Please design the cover over the rear of a robotic mower: 60,000 a year, outdoors in sun and rain. Datum: ground under the middle of the axle, x forward, z up.

The wheels turn about z 105, 210 across, with inner faces at y ±132. The cover stands on the chassis rim at z 136, whose outside is at y ±123.7. Below it lies a housing roof at z 154, on which a rain kerb, 7 behind the seam described next, rises to z 161. Ahead, it meets the housing's skin along a seam at x 76 in the middle and x 62 beyond y ±102. There the skin is at z 175, with a raised strip at z 181, 86 wide.

Tapping screws of 3.9 come up at x -57, y ±101.5 through lugs ending at z 141, and reach z 150. A battery door 225 wide, leaning 6° rearward, shuts below the rear edge, its top at x -87, z 135.5. It needs something to shut against, and an edge for its 24 wide latch barb, which rises to z 137.3 at x -84. Stay below the wheel tops.

The cover is all skin, so it is moulded in ASA, which stands sunlight, with 3 mm walls. Two arches of 94 radius follow the wheels and stay at least 6 clear of their inner faces. Between them lie a valley at z 160 and a raised strip that carries on the housing's.

Two 8 mm bosses reach down to z 141 and take 9 mm of each screw. Four ribs hang below the rear edge to z 132, and their backs lean with the door, so it shuts flat on them. Between the middle ribs an upright land, 48 wide, gives the barb a square edge; the arch's sloping inside would let it slip.

The mould opens upward without slides. Across the open front its halves shut on each other, so that edge leans 3.5° instead of standing upright, where the steel would scrape.

The part in FreeCAD (millimetres):

```python
"""Rear cover."""

import math
import FreeCAD as App
import Part
from FreeCAD import Vector

WALL = 3
RIB_DRAFT = math.tan(math.radians(0.6))
PILOT = 3.1
BOSS = 8
COVE = WALL / 2
SIDES = (-1, 1)
WHEEL_R = 105
AXLE_Z = WHEEL_R
JOINT_Z = 136
REAR_WELL = (-57, 101.5)
COVER_BOSS_Z = 141
DECK_Z = 175
SEAM = [(76, 68, 20), (62, 102, 20), (62, 140), (-120, 140)]
ARCH_R, ARCH_Y, VALLEY_Y, VALLEY_Z, VALLEY_FRONT, VALLEY_BLEND = 94, 123.7, 67, 160, 54, 8
SHUT_OFF = math.tan(math.radians(3.5))                  # the lean of an edge along which a mould's halves shut on each other
PLATEAU_REAR, PLATEAU_Y, PLATEAU_Z = -31, 43, 181
DOOR_PIN = (-79, 58)
DOOR_TOP = (-87, 135.5)
DOOR_STOPS, DOOR_LAP = (-84, -28, 28, 84), 3.5          # the ribs under the rear cover that the door shuts on, and how far they reach down behind it
LATCH_W = 24
CATCH_X = -84.4


def mirrored(half):
    """The whole outline from its left half."""
    return [*half, *((x, -y, *r) for x, y, *r in reversed(half) if y)]


def oblong(x0, x1, y0, y1, r=0):
    return [(x0, y0, r), (x1, y0, r), (x1, y1, r), (x0, y1, r)]


def corners_of(outline, grow, z):
    """Each corner (x, y, radius) of an outline that has grown: where its arc starts and ends, its centre and its sweep."""
    points = [Vector(c[0], c[1], z) for c in outline]
    hand = math.copysign(1, sum(a.x * b.y - a.y * b.x for a, b in zip(points, points[1:] + points[:1])))
    corners = []
    for k, point in enumerate(points):
        a = (point - points[k - 1]).normalize()
        b = (points[(k + 1) % len(points)] - point).normalize()
        out_a, out_b = Vector(a.y, -a.x, 0) * hand, Vector(b.y, -b.x, 0) * hand
        corner = point + (out_a + out_b) * (grow / (1 + out_a.dot(out_b)))
        turn = math.atan2(a.cross(b).z, a.dot(b))
        r = max(outline[k][2] + grow * hand * math.copysign(1, turn), 0.3) if outline[k][2:] and outline[k][2] else 0
        reach = r * math.tan(abs(turn) / 2)
        start, end = corner - a * reach, corner + b * reach
        centre = start + Vector(-a.y, a.x, 0) * math.copysign(r, turn)
        corners.append((start, end, centre, math.degrees(turn) if r else 0))
    return corners


def face(outline, grow=0, z=0):
    corners = corners_of(outline, grow, z)
    edges = []
    for (start, end, centre, sweep), following in zip(corners, corners[1:] + corners[:1]):
        if sweep:
            middle = centre + App.Rotation(Vector(0, 0, 1), sweep / 2).multVec(start - centre)
            edges.append(Part.Arc(start, middle, end).toShape())
        if (following[0] - end).Length > 1e-5:
            edges.append(Part.LineSegment(end, following[0]).toShape())
    return Part.Face(Part.Wire(edges))


def facing(side, way):
    """A face whose outside looks that way."""
    u0, u1, v0, v1 = side.ParameterRange
    if side.normalAt((u0 + u1) / 2, (v0 + v1) / 2).dot(way) < 0:
        side.reverse()
    return side


def outward(solid):
    """A solid whose faces all look out."""
    if solid.Volume > 0:
        return solid
    sides = solid.Faces
    for side in sides:
        side.reverse()
    return Part.makeSolid(Part.makeShell(sides))


def pad(outline, z0, z1, grow0, grow1):
    """A counter-clockwise outline raised from z0 to z1 with draft: it has grown by grow0 at z0 and by grow1 at z1."""
    low, high = corners_of(outline, grow0, z0), corners_of(outline, grow1, z1)
    faces = [facing(face(outline, grow0, z0), Vector(0, 0, z0 - z1)), facing(face(outline, grow1, z1), Vector(0, 0, z1 - z0))]
    for a, b, next_a, next_b in zip(low, high, low[1:] + low[:1], high[1:] + high[:1]):
        if a[3]:
            first = 1 if a[3] < 0 else 0
            side = Part.LineSegment(a[first], b[first]).toShape().revolve(a[2], Vector(0, 0, 1), abs(a[3]))
            faces.append(facing(side, (a[0] + a[1] - a[2] * 2) * math.copysign(1, a[3])))
        run = next_a[0] - a[1]
        if run.Length > 1e-5:
            side = Part.Face(Part.makePolygon([a[1], next_a[0], next_b[0], b[1], a[1]]))
            faces.append(facing(side, Vector(run.y, -run.x, 0)))
    shell = Part.makeShell(faces)
    shell.sewShape()
    return outward(Part.makeSolid(shell))


def across(outline, grow=0, half=200):
    """A side outline (x, z) run across the whole width."""
    solid = outward(face(outline, grow, -half).extrude(Vector(0, 0, 2 * half)))
    return solid.rotated(Vector(0, 0, 0), Vector(1, 0, 0), 90)


def boss(x, y, tip, root, d=BOSS):
    """A drafted boss, d across at its tip."""
    height = root - tip
    return Part.makeCone(d / 2, d / 2 + RIB_DRAFT * height, height, Vector(x, y, tip))


def bore(x, y, mouth, floor, d=PILOT):
    """A cored hole that narrows from its mouth."""
    depth = floor - mouth
    d0 = d + RIB_DRAFT * min(depth, 10)
    return Part.makeCone(d0 / 2, d0 / 2 - RIB_DRAFT * depth, depth, Vector(x, y, mouth))


def creases(solid, way, where):
    """The edges at which two faces meet sharply: on a ridge (way 1) or in a corner (way -1). where picks among them by their middle."""
    faces = [(side, side.Edges) for side in solid.Faces]
    found = []
    for edge in solid.Edges:
        sides = [side for side, edges in faces if any(e.isSame(edge) for e in edges)]
        if len(sides) != 2:
            continue
        middle = edge.valueAt(edge.getParameterByLength(edge.Length / 2))
        if not where(middle):
            continue
        a, b = [side.normalAt(*side.Surface.parameter(middle)) for side in sides]
        if a.cross(b).Length > math.sin(math.radians(15)):
            # the two faces part the space around the edge in four: a ridge fills one quarter, a corner three
            p, q = (a + b).normalize() * 0.02, (a - b).normalize() * 0.02
            filled = sum(solid.isInside(middle + step, 1e-6, False) for step in (p, p * -1, q, q * -1))
            if (filled < 2) == (way > 0):
                found.append(edge)
    return found


def coved(solid, radius, where):
    """With its inside corners filled."""
    return solid.makeFillet(radius, creases(solid, -1, where)).Solids[0]


def eased(solid, radius, where):
    """With its ridges rounded. On the room in a moulding, that fills the moulding's inside corners."""
    return solid.makeFillet(radius, creases(solid, 1, where)).Solids[0]


def plateau(t, x0, x1):
    top = PLATEAU_Z - t
    solid = pad(oblong(x0, x1, -PLATEAU_Y, PLATEAU_Y, 22), VALLEY_Z - 5, top, 10.5 - 1.1 * t, 0.6 - 1.1 * t)
    rim = [e for e in solid.Edges if all(abs(v.Z - top) < 1e-3 for v in e.Vertexes)]
    return solid.makeFillet(max(2 - t, COVE), rim).Solids[0]


def cover_body(t):
    """The solid rear cover, t inside its skin: two wheel arches with a valley and a plateau between them."""
    section = [(0, -ARCH_Y - 3.3 + t), (ARCH_R - t, -ARCH_Y + t, max(4 - t, COVE)), (ARCH_R - t, ARCH_Y - t, max(4 - t, COVE)), (0, ARCH_Y + 3.3 - t)]
    arch = outward(face(section, 0, AXLE_Z).revolve(Vector(0, 0, AXLE_Z), Vector(0, -1, 0), 360))
    body = arch.fuse(Part.makeBox(70, 224, DECK_Z - t - 120, Vector(30, -112, 120)))
    slopes = pad(oblong(-160, VALLEY_FRONT, -VALLEY_Y, VALLEY_Y, 24), VALLEY_Z - 20, 203, -15 + 1.25 * t, 32 + 1.25 * t)
    floor = across([(120, VALLEY_Z), (-76.5, VALLEY_Z, 14), (-105, VALLEY_Z - 34), (-170, VALLEY_Z - 34), (-170, 220), (120, 220)], t)
    valley = slopes.common(floor).Solids[0]
    foot = []
    for e in valley.Edges:
        c = e.CenterOfMass
        if max(v.Z for v in e.Vertexes) < VALLEY_Z + 0.1 and c.x > -120 and (abs(c.y) > 1 or c.x > 0) and c.z > VALLEY_Z - 19:
            foot.append(e)
    body = body.cut(valley.makeFillet(VALLEY_BLEND + t, foot)).Solids[0]
    ridge = plateau(t, PLATEAU_REAR, 130)
    if t < WALL:
        return coved(body.fuse(ridge).Solids[0], COVE + t, lambda p: abs(p.y) < VALLEY_Y and p.x < VALLEY_FRONT + 8)
    return eased(body, COVE, lambda p: p.x < 0).fuse(ridge).Solids[0]


def cover_plan():
    """Behind the seam and over the chassis' rim. The cover's front edge leans back for the mould's shut-off"""
    return pad(mirrored(SEAM), JOINT_Z, 210, *(SHUT_OFF * (DECK_Z + WALL - z) - 0.6 for z in (JOINT_Z, 210)))


def door_stops():
    """Ribs under the cover's rear edge, whose backs lean with the shut door."""
    tip, root, back = DOOR_TOP[1] - DOOR_LAP, JOINT_Z + 14, WALL / 2 + 0.1
    door = across([(-120, tip - 1), (door_x(tip - 1) + back, tip - 1), (door_x(JOINT_Z) + back, JOINT_Z, 0.4), (-120, JOINT_Z)])
    return [pad(oblong(DOOR_TOP[0], DOOR_TOP[0] + 7.5, y - 1, y + 1), root, tip, 0, -RIB_DRAFT * (root - tip)).cut(door) for y in DOOR_STOPS]


def make_rear_cover():
    screws = [(REAR_WELL[0], s * REAR_WELL[1]) for s in SIDES]
    catch = pad(oblong(CATCH_X - 5, CATCH_X, -LATCH_W, LATCH_W), JOINT_Z - 1, JOINT_Z + 9, 0, 0.15)       # an upright land for the door's barb
    stops = door_stops()
    room = cover_body(WALL).cut([catch, *stops, *(boss(x, y, COVER_BOSS_Z, 200) for x, y in screws)])
    cover = cover_body(0).cut(room)
    cover = cover.common(cover_plan().fuse(stops))
    cover = cover.cut([bore(x, y, COVER_BOSS_Z, COVER_BOSS_Z + 32.5) for x, y in screws])
    cover = cover.cut(pad(oblong(-17, 7, 54, 66, 3), VALLEY_Z - 1, VALLEY_Z + 4, 0, 0.15))      # thumb recess
    return cover.removeSplitter()


def door_x(z):
    """The middle of the door's plate at that height."""
    return DOOR_PIN[0] + (DOOR_TOP[0] - DOOR_PIN[0]) * (z - DOOR_PIN[1]) / (DOOR_TOP[1] - DOOR_PIN[1])


result = make_rear_cover()
Part.show(result)
```
